Six of these sit in a row on an actuator's output shaft, so we need 180,000 a year. Five of them each carry a switching cam that the fitter turns by screwdriver, reading its angle against the ring. Turning one cam must not move its neighbours.

Take the ring's front face as datum. The shaft is 9.98 mm, with a flat 3.5 mm from its axis. Rings repeat every 9 mm. The cam has a 14.25 mm bore and lies from 3 to 8.75 mm; a wave washer between it and the next ring presses it against this one with 38 N. The cam slips at about 0.15 Nm. A switch lever, 3.6 mm wide and centred at 4.5 mm, follows the cam's track down to a radius of 13.5 mm.

Live switches are close by, so V-0 applies.

Neighbouring cams stay put only if the friction between them ends in the shaft. So each ring has a hub the full 9 mm long, which touches the next ring, and a D-shaped bore that can't turn.

Any play on the flat would let a ring rock and shift a setting. A close moulded bore would be hard to hold and to press on, so I leave it 0.25 mm large and add three crush ribs, each 0.05 mm tight. PBT-GF30 V0 is stiff enough for the job and moulds the bore, hub and ticks in one straight pull.

The hub is 14 mm, which gives the cam 0.25 mm of play. The disc is 3 mm thick and 26 mm across. The lever overhangs it by 0.3 mm, so its radius has to stay under 13.5 mm. Thirty-six ticks mark every 10 degrees.

CAD program (CadQuery, mm):

```python
"""Scale ring."""

import math

import cadquery as cq

DRAFT = 1
SHAFT_D = 9.98
FLAT = 3.5
RING_D = 26
RING_HUB = 14
DISC = 3
SLIP, CRUSH, CRUSH_D, CRUSH_X = 0.25, 0.05, 1.6, 2.5
TICK = 0.5
TICK_DEPTH = 0.3
TICK_STEP = 10
CAM_PITCH = 3 * DISC


def ribbed_bore(part, length):
    """Cuts a bore for the shaft's flat in the part, with three crush ribs that leave no play."""
    radius = (SHAFT_D + SLIP) / 2
    flat_y = -FLAT - SLIP / 2
    flat_x = math.sqrt(radius**2 - flat_y**2)
    bore = (
        cq.Workplane("XY")
        .moveTo(flat_x, flat_y)
        .threePointArc((0, radius), (-flat_x, flat_y))
        .close()
        .extrude(length, taper=DRAFT / 2)
    )
    behind = CRUSH_D / 2 - CRUSH
    ribs = (
        cq.Workplane("XY")
        .pushPoints([(0, SHAFT_D / 2 + behind), (-CRUSH_X, -FLAT - behind), (CRUSH_X, -FLAT - behind)])
        .circle(CRUSH_D / 2)
        .extrude(length)
    )
    return part.cut(bore).union(ribs)


ticks = (
    cq.Workplane("XY")
    .polarArray(RING_D / 2, 0, 360, 360 // TICK_STEP)
    .rect(2 * TICK_DEPTH, TICK)
    .extrude(DISC)
)
hub = (
    cq.Workplane("XY")
    .workplane(offset=DISC)
    .circle(RING_HUB / 2)
    .extrude(CAM_PITCH - DISC, taper=DRAFT / 2)
)
ring = cq.Workplane("XY").circle(RING_D / 2).extrude(DISC).cut(ticks).union(hub)

result = ribbed_bore(ring, CAM_PITCH)
```
